This slider carries the blade, lock spring and thumb button of a snap-off knife along a steel channel 9.8 mm wide and 2.5 mm high inside, open 5.5 mm on top; 500,000 a year. From the spring's tooth (x = 0, rearward positive), the channel's middle and its floor (z = 0), the blade's 3 mm hole is at x = -28, its underside at z = 2, with up to 10.5 mm of 60° slanted tail behind the hole; the 0.3 mm spring stands on edge from z = 0.9, its tooth of 0.75 mm radius at y = -3.5 and its loop, 1.05 mm inside radius, at (-14.2, -1.1). The button rests at z = 5.6, slides 1.3 mm either way, and has a hook 3 mm long at x = -10.6, whose 0.5 mm barb catches at z = 0.95, and a keel 4.4 mm long at x = 0.34; the blade brings 40 N either way, a ramp stops the front at x = -32.25, and a latch stops the tail at x = 4.5, z = 0.5, and must be held down by it.

The slider runs on steel, so I mould it in acetal, in a plain two-plate mould. The base is 9.4 mm wide and 2.3 mm high, to run under the channel's lips; a 5.3 mm neck rises between them and bears the button.

The blade lies on a thin tongue, over a 2.9 mm pin 0.8 mm high. At 40 N the pin bears 40 / (2.9 x 0.38) = 36 MPa. The seat's rear edge is slanted like the blade's tail.

An open pocket keeps the leaf bent, and a 2 mm post holds its loop. Cheeks stand 0.05 mm from each side of the tooth and pass the blade's load to it. A window 5.8 mm long gives the hook its travel, under a ledge for the barb; a bay further back stops the keel after 1.3 mm.

The tail slopes at 45° over the latch, so a hard retraction presses the latch down. Tongue and neck are cored to even out the walls.

The part in CadQuery (millimetres):

```python
"""Carrier."""

from math import cos, radians, sin, tan
import cadquery as cq

DRAFT, PLAY, SLIP, WALL, EDGE_R = 1, 0.1, 0.05, 1.3, 0.5  # play a side, play where a face bears, wall where cored
LEAD_IN = 1
BLADE_HOLE = 3
PITCH = 5
SCORE_ANGLE = 60
SLANT = 1 / tan(radians(SCORE_ANGLE))
LIP_GAP = 5.5
INSIDE = 2.5
FIRST_NOTCH = 35
FLANK = 40
CREST_R = 1.2
BED_L, RAMP_L = 4, 6.5
BLADE_SLOT = 0.55
BED_Z = INSIDE - BLADE_SLOT
FLANK_SLOPE = tan(radians(FLANK))
CREST = LIP_GAP / 2 + CREST_R * (1 - 1 / cos(radians(FLANK)))
ROOT = CREST + PITCH / 2 * FLANK_SLOPE
LOCK_NOTCH = 15  # holds the tooth when the blade is drawn in
STROKE, OVERRUN = 14 * PITCH, 0.5  # to the last score, and past the click at either end
RELEASE = 1.3  # the button's own travel either way
LOCK_X = FIRST_NOTCH + LOCK_NOTCH * PITCH
LEAF_T = 0.3
LEAF_Z = 0.9
LEAF_R = 0.6
LOOP_X = -14.2
LOOP_Y = -1.1
LOOP_R = 1.2
HEEL_L = 3
HEEL_LEAN = 5
HUMP_X = -3.9
VEE = 38
TOOTH_R = LEAF_R + LEAF_T / 2
TOOTH_Y = TOOTH_R / cos(radians(FLANK)) - ROOT
HEEL_X = LEAF_R * cos(radians(HEEL_LEAN)) - HEEL_L * sin(radians(HEEL_LEAN))
HEEL_Y = TOOTH_Y + LEAF_R * sin(radians(HEEL_LEAN)) + HEEL_L * cos(radians(HEEL_LEAN))
HOOK_X, HOOK_Y, HOOK_L, HOOK_T, BARB, BARB_Z = -10.6, 1.25, 3, 0.8, 0.5, 0.95
KEEL_L = 4.4
FOOT_W = 0.9
VEE_DEPTH = 1.7
VEE_HALF = VEE_DEPTH / tan(radians(VEE))
PIN_X, PIN_D = -28, BLADE_HOLE - PLAY
BASE_END, BASE_W, BASE_R, BASE_Z = 4, 9.4, 0.5, INSIDE - PLAY - SLIP
TAPER_L, SEAT_X, PIN_H = 4, -17.5, 0.8  # the blade's seat
NECK_X, NECK_END, NECK_W, NECK_Z = -17, 12, LIP_GAP - 2 * PLAY, 5.6
FLARE, POST_H = 12, 2.8  # the tooth leans so far as it lifts; post for the loop
GUIDE_END = HUMP_X - VEE_HALF - RELEASE - 2 * PLAY
TONGUE_Z, LEDGE_Z = BED_Z + SLIP, BARB_Z + PLAY
BAY_X, BAY_END = (HEEL_X + side * (KEEL_L / 2 + RELEASE) for side in (-1, 1))  # the button's keel stops here
TONGUE_X = BED_L + RAMP_L / 2 + STROKE + OVERRUN - LOCK_X  # meets the middle of the nose's ramp
BOSS_Z = 4.8


def rounded(corners, start, height):
    """A prism on an outline through corners, each with its own radius."""
    body = cq.Workplane(origin=(0, 0, start)).polyline([c[:2] for c in corners]).close().extrude(height)
    for x, y, radius in corners:
        if radius:
            body = body.edges(cq.selectors.NearestToPointSelector((x, y, start + height / 2))).fillet(radius)
    return body


def oblong(front, rear, width, start, end, radius):
    """A slot extruded from one height to another, narrowing on its way, with its far end rounded."""
    return (
        cq.Workplane(origin=((front + rear) / 2, 0, start))
        .slot2D(rear - front, width)
        .extrude(end - start, taper=DRAFT)
        .edges(">Z" if end > start else "<Z")
        .fillet(radius)
    )


def lead_in(front, width, size):
    """Two wedges that take the front corners off a piece, so that it finds its way in."""
    return (
        cq.Workplane()
        .polyline([(front, width / 2 - size), (front + 4 * size, width / 2 + size), (front, width / 2 + size)])
        .close()
        .extrude(BOSS_Z)
        .mirror("XZ", union=True)
    )


leaf, side, bay = LEAF_T / 2 + SLIP, LIP_GAP / 2, LIP_GAP / 2 + FOOT_W + PLAY

# base, which runs under the lips
carrier = (
    cq.Workplane("YZ", origin=(TONGUE_X, 0, (BASE_Z + SLIP) / 2))
    .rect(BASE_W, BASE_Z - SLIP)
    .extrude(NECK_END - TONGUE_X)
    .edges("|X")
    .fillet(BASE_R)
)

# its tongue tapers to meet the nose's ramp; its tail overhangs the cap's latch, and holds it down when pushed
profile = (
    cq.Workplane("XZ")
    .polyline([(TONGUE_X, BASE_Z), (TONGUE_X, BED_Z / 2), (TONGUE_X + TAPER_L, 0), (BASE_END, 0), (BASE_END + BASE_Z, BASE_Z)])
    .close()
    .extrude(BASE_W, both=True)
)
carrier = carrier.intersect(profile).cut(lead_in(TONGUE_X, BASE_W, LEAD_IN))

# seat and pin for the standard 9 mm blade, 80 to 83 long
seat = (
    cq.Workplane(origin=(0, 0, TONGUE_Z))
    .polyline([(TONGUE_X, BASE_W), (TONGUE_X, -BASE_W), *[(SEAT_X + y * SLANT, y) for y in (-BASE_W, BASE_W)]])
    .close()
    .extrude(BASE_Z - TONGUE_Z)
)
pin = cq.Workplane(origin=(PIN_X, 0, TONGUE_Z)).circle(PIN_D / 2).extrude(PIN_H).edges(">Z").fillet(EDGE_R / 2)
carrier = carrier.cut(seat).union(pin)

# neck, which runs between the lips; it bears and guides the button, which drags it by its ends
carrier = carrier.union(oblong(NECK_X, NECK_END, NECK_W, BASE_Z, NECK_Z, EDGE_R))

# coring of its tail and of the tongue
carrier = carrier.cut(oblong(BAY_END + WALL, NECK_END - WALL, NECK_W - 2 * WALL, NECK_Z, BASE_Z + WALL, EDGE_R))
carrier = carrier.cut(oblong(TONGUE_X + TAPER_L / 2, NECK_X, BASE_W - 2 * WALL, 0, TONGUE_Z - WALL, EDGE_R))

# pocket for the leaf: its sides keep the leaf bent, and the cheeks beside the tooth take the blade's load
front, cheek, guide = LOOP_X - LOOP_R - leaf, LEAF_R + leaf, HOOK_Y + BARB + PLAY
pocket = [(front, guide, EDGE_R), (front, -side, EDGE_R), (-cheek, -side, EDGE_R), (-cheek, -BASE_W, 0), (cheek, -BASE_W, 0),
          (cheek, TOOTH_Y, 0), (cheek + (HEEL_Y - TOOTH_Y) * tan(radians(FLARE)), HEEL_Y - PLAY, EDGE_R), (BAY_END, HEEL_Y - PLAY, EDGE_R),
          (BAY_END, bay, EDGE_R / 2), (BAY_X, bay, EDGE_R / 2), (BAY_X, side, 0), (GUIDE_END, side, EDGE_R), (GUIDE_END, guide, 0)]
carrier = carrier.cut(rounded(pocket, LEAF_Z - SLIP, NECK_Z))

# post for the leaf's loop
post = (
    cq.Workplane(origin=(LOOP_X, LOOP_Y, LEAF_Z - SLIP))
    .circle(LOOP_R - leaf)
    .extrude(POST_H)
    .edges(">Z")
    .fillet(EDGE_R)
)
carrier = carrier.union(post)

# window for the button's hook, with a ledge for its barb
window, depth, rising = HOOK_L + 2 * (RELEASE + PLAY), HOOK_T + 2 * BARB + PLAY, (True, False, False)
ledge = cq.Workplane(origin=(HOOK_X, guide - BARB - SLIP, LEDGE_Z)).box(window, BARB + SLIP, BASE_Z - LEDGE_Z, centered=rising)
opening = cq.Workplane(origin=(HOOK_X, guide - depth, 0)).box(window, depth, LEDGE_Z, centered=rising)
carrier = carrier.union(ledge).cut(opening)

result = carrier
```
